- Clamps the inner ring of a taper roller bearing on the end of a 25 mm shaft. Two per handling arm, so 600 a year.
- Shaft end: one central M8 thread, 18 mm deep. The shaft stops 0.5 mm short of the ring's face. At the elbow a shim ring, 10 mm inside, 16 mm outside and 0.5 mm thick, fills this gap and sets the bearings' preload. The part must bear flat on it as well as on the ring.
- Inner ring's face: 25 mm bore with a 0.5 mm chamfer, 36 mm outside at the elbow. At the wrist the part presses on the ring's narrow end, which is 30 mm outside; cage and rollers begin 1 mm below that face. Nothing may touch the cage or rollers beyond it.
- A closed cap covers the end. From the ring's face there is room 40 mm across and 8.5 mm high, for this part and its screw together. At the wrist a shim under the cap narrows the first 0.5 mm of it to 37 mm.
- Clamping force: up to 15 kN.
- It runs in grease.

Height is the difficulty. An M8 socket head is 8 mm high, which leaves 0.5 mm for a washer under it. The screw must sink into the part, so I use a countersunk one.

At 6 mm thick, the 90 degree countersink, 18 mm wide at the top, goes 4.5 mm deep and leaves 1.5 mm of plain 9 mm bore. The head ends flush, with 2.5 mm of air under the cap.

The outside is 31 mm. At the elbow that is clear of the ring's 36 mm edge. At the wrist it stands 0.5 mm over the 30 mm edge all round, but the cage and rollers lie 1 mm below and stay clear. In both places it bears on a band from 26 to 30 mm after the chamfers. At the wrist this band takes the whole 15 kN and sees about 85 MPa. At the elbow nearly all of the force goes through the shim to the shaft, at about 122 MPa. C45 takes both without heat treatment.

It is turned and drilled from bar, then faced to thickness so that both sides are parallel and the ring is pressed evenly.

The model, in build123d:

```python
"""End washer."""

from build123d import *

CLEAR = {3: 3.4, 4: 4.5, 5: 5.5, 6: 6.6, 8: 9, 10: 11}
END_WASHER = (31, 6)


def outline(points, plane=Plane.XY):
    """A closed outline through (x, y) or (x, y, corner radius)."""
    with BuildSketch() as sketch:
        Polygon(*[p[:2] for p in points], align=None)
        for x, y, r in (p for p in points if len(p) > 2):
            fillet(sketch.vertices().sort_by_distance((x, y, 0))[0], r)
    face = sketch.sketch.face()
    return plane * (face if face.normal_at().Z > 0 else -face)


def spun(*points):
    """A body of revolution about z through (r, z) or (r, z, corner radius)."""
    with BuildPart() as part:
        revolve(outline(points, Plane.XZ), Axis.Z)
    return part.part


def stepped(*steps, z=0, edge=0.5):
    """The half outline of a shaft of (diameter, length) steps from z upward, with both ends chamfered."""
    points = []
    for d, length in steps:
        points += [(d / 2, z), (d / 2, z + length)]
        z += length
    (r0, z0), (r1, z1) = points[0], points[-1]
    return [(r0 - edge, z0), (r0, z0 + edge), *points[1:-1], (r1, z1 - edge), (r1 - edge, z1)]


def tube(profile, bore):
    return spun(*profile, *bore[::-1])


COUNTERSINK = 18  # for ISO 10642 M8
WASHER_PROFILE = stepped(END_WASHER), [(CLEAR[8] / 2, 0), (CLEAR[8] / 2, END_WASHER[1] - (COUNTERSINK - CLEAR[8]) / 2),
                                       (COUNTERSINK / 2, END_WASHER[1])]

with BuildPart() as washer:
    add(tube(*WASHER_PROFILE))

result = washer.part
```
